A small rigid clip is worn on each fingernail during exercise and must not creep or press. Something has to go between clip and nail.

The clip's underside is 18 mm long and 11 mm wide, hollow to a radius of 9 mm. Nails are about 8 mm in radius and vary. A bandage round the fingertip carries the pull of up to 12 N, so this part only has to stop sliding and spread the pressure. It is changed for every patient, by hand and without tools, and must leave the nail clean. First equipment is 4,000 a year, and spares come on top.

The part has to stick on both faces, yield to an uneven nail and be thrown away, so I use double-sided foam tape. It needs no mould: the laser cuts it through to the liner, and the fitter peels it off and presses it in place.

The foam is 1 mm thick, which fills the gap between a 9 mm hollow and an 8 mm nail. The pad is 16 mm long, 1 mm short of the clip at each end. It is about 10 mm wide and ends just inside the clip's long edges, so no sticky rim shows to collect lint or catch the bandage. It bends to the curve as it is pressed on.

The part in CadQuery (millimetres):

```python
"""Nail pad."""

import math
import cadquery as cq

PATCH_T = 1.0
NAIL_R = 9
NAIL_PAD_L = 16
NAIL_PAD_ANGLE = 28


def polar(radius, angle, centre=(0, 0)):
    return (centre[0] + radius * math.cos(math.radians(angle)), centre[1] + radius * math.sin(math.radians(angle)))


def lead(wheel, angle, length):
    """The end of a straight that touches a wheel at that angle from its top, toward -Y."""
    return polar(length, 180 + angle, polar(wheel[2], 90 + angle, wheel))


NAIL_BED = (0, -NAIL_R, NAIL_R - PATCH_T)
NAIL_PAD_TOP = (0, -NAIL_R, NAIL_R)

result = (
    cq.Workplane("YZ")
    .moveTo(*lead(NAIL_BED, -NAIL_PAD_ANGLE, -PATCH_T))
    .lineTo(*lead(NAIL_BED, -NAIL_PAD_ANGLE, 0))
    .threePointArc((0, -PATCH_T), lead(NAIL_BED, NAIL_PAD_ANGLE, 0))
    .lineTo(*lead(NAIL_BED, NAIL_PAD_ANGLE, PATCH_T))
    .lineTo(*lead(NAIL_PAD_TOP, NAIL_PAD_ANGLE, PATCH_T))
    .lineTo(*lead(NAIL_PAD_TOP, NAIL_PAD_ANGLE, 0))
    .threePointArc((0, 0), lead(NAIL_PAD_TOP, -NAIL_PAD_ANGLE, 0))
    .lineTo(*lead(NAIL_PAD_TOP, -NAIL_PAD_ANGLE, -PATCH_T))
    .close()
    .extrude(NAIL_PAD_L / 2, both=True)
)
```
